Design the front cover of the battery box on a glass lifter. The box works in rain and dust, hangs at any angle, and is opened in the rental yard to change the battery.

From the middle of the box's floor edge:
- The box is 264 mm wide. Its flat front ends 123 mm from the floor edge, where a slope begins.
- The opening is 224 mm wide and runs from 10 to 114 mm.
- Around it are flat lips with M5 nuts at 122 mm either side, 13 and 110 mm from the floor edge.
- A foam gasket, 2 mm thick, is stuck to the cover's inside and is squeezed by 0.6 mm.
- Nothing is mounted on the cover.
- It is handled with bare hands.
- 200 a year.

With flat lips on the box and a soft gasket between, the cover is a flat plate with both long edges folded outward: 264 x 121 mm, as wide as the box and 2 mm short of the slope. It overlaps the opening on all sides, so the gasket has a flat band to press on.

It is 1.5 mm DC01 sheet, laser cut with 2 mm corner radii. Four 5.5 mm holes match the M5 nuts and leave 0.5 mm for the scatter of a folded box. They sit near the corners, on the lips beside the opening.

Without the folds, the cover would be too limp to keep rain out. Squeezed by 0.6 mm, closed-cell foam pushes back with about 0.05 N/mm², which makes 0.6 N/mm on two bands 6 mm wide, above and below the opening. Over the 244 mm between the screws this would bow the sheet by 5 x 0.6 x 244^4 / (384 x 210000 x 34) = 3.9 mm, so midway the foam would lose its squeeze. The folds are 10 mm high from the gasket's side, with a 1.5 mm inside radius, and lie within the same 121 mm. They raise the 34 mm⁴ in that sum to about 740, which cuts the bow to 0.2 mm and keeps 0.4 mm of squeeze midway. That still leaves 4 mm of flat band above the opening.

Since hands hold it by the edge, both edges of the outline are broken by 0.3 mm with a brush, before the folding. Powder coating follows, which also covers the cut edges against rust.

The part in CadQuery (millimetres):

```python
"""Battery lid."""

import cadquery as cq

EDGE_BREAK = 0.3  # on the cut edges that a hand meets, of pieces too long or too limp to tumble
SHEET = 1.5
BEND_R = 1.5
BOX_W = 264
LID_H = 121
FOLD_H = 10  # of the long edges, from the gasket's side; without them the foam would bow the lid between its screws
LID_SCREWS = [(x, z) for x in (-122, 122) for z in (13, 110)]
M5_HOLE = 5.5


def lid_blank():
    inside = (
        cq.Workplane("XY", origin=(0, SHEET, SHEET))
        .box(BOX_W, LID_H - 2 * SHEET, FOLD_H, centered=(True, False, False))
        .edges("|X").edges("<Z").fillet(BEND_R)
    )
    return (
        cq.Workplane("XY")
        .box(BOX_W, LID_H, FOLD_H, centered=(True, False, False))
        .edges("|X").edges("<Z").fillet(SHEET + BEND_R)
        .cut(inside)
        .edges("|Y").edges(">Z").fillet(2)  # corners of the folds
        .cut(cq.Workplane("XY").pushPoints(LID_SCREWS).circle(M5_HOLE / 2).extrude(2 * SHEET))
    )


blank = lid_blank()

result = (
    blank.edges("(not |X) or >Z")
    .filter(lambda edge: edge.Length() > SHEET + EDGE_BREAK and not edge.IsClosed())
    .chamfer(EDGE_BREAK)
)
```
